- This part connects the roll reducer of a robot arm to the finished forearm, which must come off again as one unit.
- Datum: the reducer's output face, on its axis; x forward, y sideways, z up.
- Reducer: 60 mm output boss; eight M3 threads on a 52 mm circle at ±40°, ±60°, ±120° and ±140° from the y axis; a 4 mm dowel at z = 26. The fixed housing ends at x = −4.
- Forearm: flat face at x = 8; four M4 screws from the front at y = ±46, z = ±29; two 4 mm dowels at y = ±36.
- Side covers need the room beyond y = ±41, up to x = 0.3.
- A plastic liner passes through the middle. Its collar, 30 × 3 mm, lies on the output face, and its nose is 21.8 mm.
- Torque peaks at 44 N m. The 7 kg load hangs 244 mm ahead of the forearm's face.
- Yearly need: 1,500.

Two bolt patterns that can't be reached at the same time call for a plate between them: first screwed to the reducer, then given the forearm. I mill it from 7075-T6, 101 × 68 × 10.5 mm, because the M4 threads have only 7.5 mm of metal and must stand repeated use.

- **Reducer side:** a 60 mm pilot, 2.5 mm deep, centres it. Eight M3 heads lie in seats 3.5 mm deep, so the forearm lies flat. At about 3.9 kN each and a friction of 0.15, they hold 8 × 3.9 × 0.15 × 26 mm = 122 N m, against 44.
- **Forearm side:** the dowels stand 72 mm apart, which makes the forearm's angle repeatable when it is refitted.
- **Ends:** beyond y = ±40.5 the back is cut away by 3 mm for the covers.
- **Middle:** a 30.1 mm recess traps the liner's collar.

The model, in CadQuery:

```python
"""Roll flange. Z here is the brief's x, X its y and Y its z; the reducer's output face lies at Z = 123."""

import math
import cadquery as cq


def polar(r, angle):
    return r * math.cos(math.radians(angle)), r * math.sin(math.radians(angle))


def corners(x, y):
    return [(x, y), (-x, y), (-x, -y), (x, -y)]


CLEAR = 3.4  # M3 clearance
DRILL_TIP = 0.18  # height of a 140 degree point, in diameters
LEAD_IN = 0.5  # chamfer on bores, spigots and shaft ends
PRESS = 0.02  # how much smaller a pressed seat is than its pin or bearing

ROLL_SEAM = 119
FORE_X0 = ROLL_SEAM + 1.5
FORE_Y = 41

ROLL_BOSS = 60
ROLL_OUTPUT = [polar(26, a) for a in (40, 60, 120, 140, -140, -120, -60, -40)]
ROLL_DOWEL = (0, 26)

ROLL_OUT_X = 123
FORE_SEAT_X = 131
EAR_X, EAR_Y, ROLL_FLANGE_Z, FORE_SCREWS, FORE_DOWELS = 123.5, 50.5, 34, corners(46, 29), [(36, 0), (-36, 0)]
LINER_COLLAR, LINER_NOSE = (30, 3), 22
ROLL_SCREW_SEAT = 3.5


def reamed(d, depth):
    """The room that drill and reamer leave in a hole that opens upwards at the origin."""
    r, core = d / 2, round(d - 0.2, 1)
    return (
        cq.Workplane("XZ")
        .polyline([
            (0, 0),
            (r, 0),
            (r, -depth),
            (core / 2, -depth),
            (core / 2, -depth - 1),
            (0, -depth - 1 - DRILL_TIP * core),
        ])
        .close()
        .revolve(360, (0, 0), (0, 1))
    )


flange = (
    cq.Workplane("XY", origin=(0, 0, FORE_X0))
    .rect(2 * EAR_Y, 2 * ROLL_FLANGE_Z)
    .extrude(FORE_SEAT_X - FORE_X0)
    .edges("|Z")
    .fillet(3)
)

# the side covers' rear walls pass here
ear_x0, ear_x1 = FORE_Y - 0.5, 60
flange = flange.cut(
    cq.Workplane("XY", origin=(0, 0, FORE_X0))
    .pushPoints([(s * (ear_x0 + ear_x1) / 2, 0) for s in (1, -1)])
    .rect(ear_x1 - ear_x0, 100)
    .extrude(EAR_X - FORE_X0)
)

# pilot
flange = (
    flange
    .cut(cq.Workplane("XY", origin=(0, 0, FORE_X0)).circle(ROLL_BOSS / 2).extrude(ROLL_OUT_X - FORE_X0))
    .faces("<Z")
    .edges("%CIRCLE")
    .chamfer(LEAD_IN)
)

# liner
flange = flange.cut(
    cq.Workplane("XY", origin=(0, 0, ROLL_OUT_X)).circle((LINER_COLLAR[0] + 0.1) / 2).extrude(LINER_COLLAR[1])
)

# harness
flange = (
    flange
    .faces(">Z")
    .workplane(origin=(0, 0, FORE_SEAT_X))
    .hole(LINER_NOSE)
    .faces(">Z")
    .edges("%CIRCLE")
    .edges(cq.selectors.RadiusNthSelector(-1))
    .chamfer(LEAD_IN)
)

# output screws and forearm screws
flange = (
    flange
    .faces(">Z")
    .workplane(origin=(0, 0, FORE_SEAT_X))
    .pushPoints(ROLL_OUTPUT)
    .cboreHole(CLEAR, 6, ROLL_SCREW_SEAT)
    .faces(">Z")
    .workplane(origin=(0, 0, FORE_SEAT_X))
    .pushPoints(FORE_SCREWS)
    .hole(4)
)

# dowels
flange = flange.cut(
    reamed(4 - PRESS, 5).rotate((0, 0, 0), (1, 0, 0), 180).translate((*ROLL_DOWEL, ROLL_OUT_X))
)
for x, y in FORE_DOWELS:
    flange = flange.cut(reamed(4 - PRESS, 6).translate((x, y, FORE_SEAT_X)))

result = flange
```
